- Seals the joint between a gear housing and the iron flange that closes its rear; hot gear oil inside, at up to 0.2 bar above the air outside.
- The flange is 262 mm across. Its centring spigot, 226 mm, passes through the gasket.
- Eight M8 screws on a 244 mm circle, at 22.5 degrees and every 45 degrees from there. An 8 mm dowel on the same circle at 270 degrees.
- The flange also holds one bearing of a shaft whose end play is shimmed to 0.05 mm. The joint must therefore hardly settle after assembly.
- 3,000 a year.

End play decides the material. A rubber sheet thick enough to seal would keep creeping and take the bearing's setting with it. Aramid fibre jointing, 0.5 mm thick, closes to about 0.45 mm when the screws are tightened, and the shims are chosen after that. It also stands hot oil.

The outside follows the flange at 262 mm. The bore is 227 mm, so it clears the spigot by 0.5 mm all round and is not pinched as the flange goes in.

All nine holes are 9 mm. That is free for the M8 screws and for the dowel, which must locate in iron and not in paper. It leaves webs of 4 mm inside the holes and 4.5 mm outside, enough to seal and to survive handling.

One steel-rule die cuts the outline and every hole in a stroke.

CAD program (build123d, mm):

```python
"""Adapter gasket."""

import math
from build123d import *

FLANGE_GASKET = 0.5
THREADS = {5: (0.8, 5.5, 8), 6: (1, 6.6, 10), 8: (1.25, 9, 13), 12: (1.75, 13.5, 18), 16: (2, 17.5, 24)}
OPENING_D = 226
ADAPTER_D = 262
ADAPTER_CIRCLE = 244


def polar(radius, angle):
    return radius * math.cos(math.radians(angle)), radius * math.sin(math.radians(angle))


ADAPTER_ANGLES = [22.5 + 45 * k for k in range(8)]
DOWEL_ANGLE = 270


def flat_piece(outline, holes, thickness):
    """Cut from sheet: holes are (diameter, places)."""
    with BuildPart() as piece:
        with BuildSketch():
            add(outline)
            for d, places in holes:
                with Locations(*places):
                    Circle(d / 2, mode=Mode.SUBTRACT)
        extrude(amount=thickness)
    return piece.part


ADAPTER_HOLES = [polar(ADAPTER_CIRCLE / 2, angle) for angle in ADAPTER_ANGLES]
DOWEL_AT = polar(ADAPTER_CIRCLE / 2, DOWEL_ANGLE)

with BuildSketch() as outline:
    Circle(ADAPTER_D / 2)
    Circle(OPENING_D / 2 + 0.5, mode=Mode.SUBTRACT)

result = flat_piece(outline.sketch, [(THREADS[8][1], [*ADAPTER_HOLES, DOWEL_AT])], FLANGE_GASKET)
```
